This is the piece a pipette user's thumb presses and fingers turn, thousands of times. It covers the ten-sided head of the plunger stem.

Measured up from the head's foot, the head is 14.2 mm across flats at 0, 14.3 mm at 0.6 mm and 14.8 mm at 1 mm. From there it leans in by 3° a side to its flat top at 5.5 mm, which has a 7 mm hole in the middle, down to the screw. One notch at the foot, 3.5 mm wide and 1 mm high, admits a small screwdriver.

The cap must stay on in use, yet come off for service, because a screw lies beneath it. It takes 50 N straight down and 0.3 N·m of turning in misuse. It is wiped with ethanol. We need 50,000 a year.

Polypropylene suits a piece that must stretch over its seat and shrug off ethanol. The cavity copies the head, so the flat top carries the thumb's 50 N and the ten facets carry the torque. Even with all 50 N spread over the 7 mm hole alone, the 2 mm roof bends at only about 5 MPa, against some 30 MPa at yield. At 0.3 N·m each facet takes 30 N·mm, or about 19 N at 1.6 mm from its middle.

A bead 0.25 mm deep runs round the rim and snaps into the narrower foot of the head. Stretching over it takes 0.25 / 7.15 = 3.5%, which the material stands both on the stem and when the cap is stripped off its mould core. The bead is ramped both ways, so the cap presses on and a screwdriver in the notch peels it off.

The outside is also ten-sided for grip, 18 mm over its corners. The walls are about 1.2 mm and the slightly domed roof is 2 mm thick at its centre, with a 2 mm rounded edge for the thumb. The mould parts at the rim.

The part in FreeCAD (millimetres):

```python
"""Knob cap."""

import math

import FreeCAD as App
import Part
from FreeCAD import Vector

FACETS = 10
HEAD_H = 5.5
HEAD_APOTHEM = 7.4
CAP_R = 9
CAP_H = 6.8
CAP_DOME = 0.7
CAP_EDGE = 2
HEAD_TAPER = 3
BEAD = 0.25
BEAD_Z = 0.6
BEAD_H = 1


def across_corners(apothem):
    return 2 * apothem / math.cos(math.pi / FACETS)


def polygon(diameter, z):
    points = []
    for i in range(FACETS):
        angle = 2 * math.pi * i / FACETS
        points.append(Vector(diameter / 2 * math.cos(angle), diameter / 2 * math.sin(angle), z))
    return points + points[:1]


def tapered_prism(diameter, z, height, taper):
    inset = height * math.tan(math.radians(taper))
    lower = polygon(diameter, z)
    upper = polygon(diameter - across_corners(inset), z + height)
    faces = [Part.Face(Part.makePolygon(lower[::-1])), Part.Face(Part.makePolygon(upper))]
    for i in range(FACETS):
        side = [lower[i], lower[i + 1], upper[i + 1], upper[i], lower[i]]
        faces.append(Part.Face(Part.makePolygon(side)))
    return Part.Solid(Part.Shell(faces))


top = CAP_H + CAP_DOME
crown_r = CAP_R + 0.1
crown_h = CAP_H - 0.4

# dome arc, level at the axis
dome_r = (crown_r**2 + (top - crown_h) ** 2) / (2 * (top - crown_h))
dome_z = top - dome_r
mid_x = crown_r / 2
mid_z = dome_z + math.sqrt(dome_r**2 - mid_x**2)

# rounded edge, tangent to the side and the dome
edge_x = crown_r - CAP_EDGE
edge_z = dome_z + math.sqrt((dome_r - CAP_EDGE) ** 2 - edge_x**2)
k = dome_r / (dome_r - CAP_EDGE)
half = math.atan2(edge_z - dome_z, edge_x) / 2

axis_bottom = Vector(0, 0, 0)
side_bottom = Vector(crown_r, 0, 0)
side_top = Vector(crown_r, 0, edge_z)
edge_mid = Vector(edge_x + CAP_EDGE * math.cos(half), 0, edge_z + CAP_EDGE * math.sin(half))
edge_end = Vector(k * edge_x, 0, dome_z + k * (edge_z - dome_z))
axis_top = Vector(0, 0, top)

profile = Part.Wire([
    Part.LineSegment(axis_bottom, side_bottom).toShape(),
    Part.LineSegment(side_bottom, side_top).toShape(),
    Part.Arc(side_top, edge_mid, edge_end).toShape(),
    Part.Arc(edge_end, Vector(mid_x, 0, mid_z), axis_top).toShape(),
    Part.LineSegment(axis_top, axis_bottom).toShape(),
])
crown = Part.Face(profile).revolve(Vector(0, 0, 0), Vector(0, 0, 1), 360)

socket = tapered_prism(across_corners(HEAD_APOTHEM), BEAD_H, HEAD_H - BEAD_H, HEAD_TAPER)

# snap bead, ramped both ways
bead = Part.makeLoft(
    [
        Part.makePolygon(polygon(across_corners(HEAD_APOTHEM - 0.1), 0)),
        Part.makePolygon(polygon(across_corners(HEAD_APOTHEM - BEAD), BEAD_Z)),
        Part.makePolygon(polygon(across_corners(HEAD_APOTHEM), BEAD_H)),
    ],
    True,  # solid
    True,  # ruled
)

# the facets run past the dome, which trims them
body = tapered_prism(2 * CAP_R, 0, top + 1, 1)
result = body.common(crown).cut(socket).cut(bead)
Part.show(result)
```
